This 713 mm long pressure tube and beam of a rodless air cylinder guides a 40 mm piston at 8 bar, under a table that loads it with 6,900 N up or down; 1,500 are needed a year. With y rearward and z up from the end caps' base, 0.5 mm below the barrel, the bore's axis is at (−4, 30), and a 42 mm wide rail stands centred at (11, 61) on 12 pairs of M4 screws, 60 mm apart along it, 24 mm apart across and reaching 6.3 mm below it, with cassettes passing at z 65. A driver passes a slot leaning 50° forward, closed by two bands 8 mm wide over their lips, whose barbs catch 23.4 and 31.6 mm from the axis, the outer band lying at 32.5 mm; M6 cap screws enter the ends at (−28, 13), (32, 13), (11, 54) and (32, 54), the M3 screws of the bands' clamps enter them 8 mm deep at (−15.1, 54.9) and (−30.5, 36.6), an air duct continues at (29, 30), 8 mm switches drop in at the front at z 25.5, and T-nuts hold it from below.

One constant section has to hold bore, duct, slot and grooves over 713 mm, so I extrude it in 6063-T6 and anodise it. It is extruded closed, with a web across the slot, and slit before bore and rail seat are finished, because the section springs when it opens.

The bore has 9.5 mm of metal below it and 11 mm between it and the rail. The M4 tap drillings stop 8.5 mm down, which leaves about 2.5 mm over the bore. The rail lies in a channel 2 mm deep and 0.1 mm wider than itself, against the rear shoulder.

In the slot, sloping seats carry the inner band, and grooves 0.7 mm deep take the barbs of both bands. The 7 mm duct stays 9.5 mm from the bore. A 1.2 mm lead-in at each end lets the piston's seals enter. Windows of 24 × 9.2 mm near both ends of the lower T-slots let nuts in with the caps fitted.

The model, in CadQuery:

```python
"""Barrel."""

import math
import cadquery as cq

BORE = 40
STROKE = 480
BORE_Y, BORE_Z = -4, 30
SLOT_LEAN = 50  # the slot leans forward, beside the guide; about the bore's axis, v runs out through the slot and u up across it
MID_Y = 11  # middle of the rail
PITCH = {3: 0.5, 4: 0.7, 5: 0.8, 6: 1.0}
TAP_DRILL = {3: 2.5, 4: 3.3, 5: 4.2, 6: 5.0}
CAP_T = 33.5
BARREL_L = STROKE + 300 - 2 * CAP_T
BARREL_END = BARREL_L / 2
BARREL_FRONT, BARREL_TOP, FRONT_FOOT_Z = -35, 63, 3
BARREL_BACK, BARREL_BOTTOM, BOTTOM_FRONT = 40, 0.5, -31
FACE_V = 32.5  # the sloping face in which the slot opens
BORE_LEAD = 1.2
SLOT_W = 8
BAND_SEAT_HALF, BAND_SEAT_TOP = 6.5, 22  # the sealing band's sloping seats
CATCH_DEPTH, SEAL_CATCH, COVER_CATCH = 0.7, (23.4, 25.9), (29.1, 31.6)  # grooves in the slot's walls, from v to v, for the barbs of each band
SENSOR_Z = 25.5
SENSOR_NECK, SENSOR_W, SENSOR_LIP, SENSOR_DEPTH = 5.3, 6.5, 1.2, 5.5  # T-slot for 8 mm proximity switches, which drop in through its neck
CLAMP_SLOT_YS, CLAMP_SLOT = (-25, 28), (5.2, 9, 2, 6)  # T-slots for profile supports: neck, width, lip, depth
ENTRY_X, ENTRY, ENTRY_DEPTH = 335, (24, 9.2, 3.2), 2.5  # windows that let the T-nuts in: length, width, corner
DUCT_Y, DUCT_Z, DUCT_D = 29, 30, 7  # air duct to the left chamber
CAP_SCREWS = [(-28, 13), (32, 13), (11, 54), (32, 54)]
CAP_SCREW_THREAD = 17
RAIL_W, RAIL_H, RAIL_TOP = 42, 15, 76
RAIL_FOOT = RAIL_TOP - RAIL_H
RAIL_PLAY = 0.1
RAIL_SCREW_ROWS, RAIL_SCREW_PITCH, RAIL_SCREW_PAIRS = 24, 60, 12
RAIL_SCREWS = [((k - (RAIL_SCREW_PAIRS - 1) / 2) * RAIL_SCREW_PITCH, MID_Y + y) for k in range(RAIL_SCREW_PAIRS) for y in (-RAIL_SCREW_ROWS / 2, RAIL_SCREW_ROWS / 2)]
RAIL_THREAD = 7.4
RETAINER_SCREW_HALF = 12
RETAINER_SCREW_V = 24.5
RETAINER_THREAD = 9
BAND_EDGE = math.sqrt((BORE / 2) ** 2 - BAND_SEAT_HALF**2)  # height of the sealing band's edges over the bore's axis
SIDES = (-1, 1)  # the two ends, or the two sides of the slot
LEAN_SIN, LEAN_COS = math.sin(math.radians(SLOT_LEAN)), math.cos(math.radians(SLOT_LEAN))


def drill_depth(size, thread):
    """Depth of the tap drill under a blind thread."""
    return thread + 2 * PITCH[size]


def tapped(places, size, thread, depth=None):
    """Blind tapped holes, from the workplane's points downward."""
    drill = places.circle(TAP_DRILL[size] / 2).extrude(-(depth or drill_depth(size, thread)))
    return places.circle(size / 2).extrude(-thread).union(drill)


def from_slot(u, v):
    """The (y, z) of a point that is given across and along the slot."""
    return BORE_Y + u * LEAN_COS - v * LEAN_SIN, BORE_Z + u * LEAN_SIN + v * LEAN_COS


def on_slope(v, y=None, z=None):
    """Where the plane square to the slot at v meets that y, or that z."""
    return from_slot((y - BORE_Y + v * LEAN_SIN) / LEAN_COS if z is None else (z - BORE_Z - v * LEAN_COS) / LEAN_SIN, v)


def outline(corners):
    """A face through corners (u, v) or (u, v, radius)."""
    points = [c[:2] for c in corners]
    shape = cq.Sketch().polygon(points + points[:1])
    for u, v, radius in [c for c in corners if len(c) == 3]:
        shape = shape.reset().vertices(cq.selectors.NearestToPointSelector((u, v, 0))).fillet(radius)
    return shape.reset()


def t_slot(neck, width, lip, depth):
    """A T-slot whose mouth is at the origin; it reaches into the metal along +u."""
    half = [(-1, neck / 2), (lip, neck / 2), (lip, width / 2, 0.4), (depth, width / 2, 0.8)]
    return outline([(c[0], -c[1], *c[2:]) for c in half] + half[::-1])


def full_length(sketch, y=0, z=0, turn=0):
    """A sketch placed at (y, z), turned about x, and extruded from end to end."""
    x_dir = (0, math.cos(math.radians(turn)), math.sin(math.radians(turn)))
    plane = cq.Plane(origin=(-BARREL_END, y, z), xDir=x_dir, normal=(1, 0, 0))
    return cq.Workplane(plane).placeSketch(sketch).extrude(BARREL_L)


def barrel_profile():
    """The barrel before any end machining, with its section in (y, z)."""
    front, back = MID_Y - RAIL_W / 2 - RAIL_PLAY, MID_Y + RAIL_W / 2
    wall, groove = SLOT_W / 2, SLOT_W / 2 + CATCH_DEPTH
    catches = [corner for low, high in (SEAL_CATCH, COVER_CATCH) for corner in ((wall, low), (groove, low + CATCH_DEPTH), (groove, high - CATCH_DEPTH), (wall, high))]
    slot = [(BAND_SEAT_HALF, BAND_EDGE - 1), (BAND_SEAT_HALF, BAND_EDGE), (wall, BAND_SEAT_TOP), *catches, (wall, BORE)]
    body = full_length(outline([
        (BARREL_FRONT, FRONT_FOOT_Z, 1), (BOTTOM_FRONT, BARREL_BOTTOM), (BARREL_BACK, BARREL_BOTTOM, 2), (BARREL_BACK, BARREL_TOP, 2),
        (back, BARREL_TOP), (back, RAIL_FOOT), (front, RAIL_FOOT), (front, BARREL_TOP), (*on_slope(FACE_V, z=BARREL_TOP), 1), on_slope(FACE_V, y=BARREL_FRONT),
    ]))
    body = body.cut(full_length(cq.Sketch().circle(BORE / 2), BORE_Y, BORE_Z))
    body = body.cut(full_length(outline(slot + [(-u, v) for u, v in slot[::-1]]), BORE_Y, BORE_Z, SLOT_LEAN))
    body = body.cut(full_length(cq.Sketch().circle(DUCT_D / 2), DUCT_Y, DUCT_Z))
    body = body.cut(full_length(t_slot(SENSOR_NECK, SENSOR_W, SENSOR_LIP, SENSOR_DEPTH), BARREL_FRONT, SENSOR_Z))
    for y in CLAMP_SLOT_YS:
        body = body.cut(full_length(t_slot(*CLAMP_SLOT), y, BARREL_BOTTOM, 90))
    return body


ENTRIES = [(s * ENTRY_X, y) for s in SIDES for y in CLAMP_SLOT_YS]
RETAINER_SCREWS = [from_slot(s * RETAINER_SCREW_HALF, RETAINER_SCREW_V) for s in SIDES]
RAIL_DRILL_DEPTH = RAIL_THREAD + 1.1

barrel = barrel_profile()

end = cq.Workplane("YZ", origin=(BARREL_END, 0, 0))
cap_holes = tapped(end.pushPoints(CAP_SCREWS), 6, CAP_SCREW_THREAD)
retainer_holes = tapped(end.pushPoints(RETAINER_SCREWS), 3, RETAINER_THREAD)
lead_in = cq.Workplane(obj=cq.Solid.makeCone(  # lead-in for the seals
    BORE / 2 - 1, BORE / 2 + BORE_LEAD, BORE_LEAD + 1,
    pnt=cq.Vector(BARREL_END - BORE_LEAD - 1, BORE_Y, BORE_Z), dir=cq.Vector(1, 0, 0),
))
for tool in (cap_holes, retainer_holes, lead_in):
    barrel = barrel.cut(tool).cut(tool.mirror("YZ"))

rail_face = cq.Workplane("XY", origin=(0, 0, RAIL_FOOT))
barrel = barrel.cut(tapped(rail_face.pushPoints(RAIL_SCREWS), 4, RAIL_THREAD, RAIL_DRILL_DEPTH))

entry_length, entry_width, entry_corner = ENTRY
entries = (
    cq.Workplane("XY", origin=(0, 0, BARREL_BOTTOM))
    .pushPoints(ENTRIES)
    .rect(entry_length, entry_width)
    .extrude(ENTRY_DEPTH)
    .edges("|Z")
    .fillet(entry_corner)
)
barrel = barrel.cut(entries)

result = barrel
```
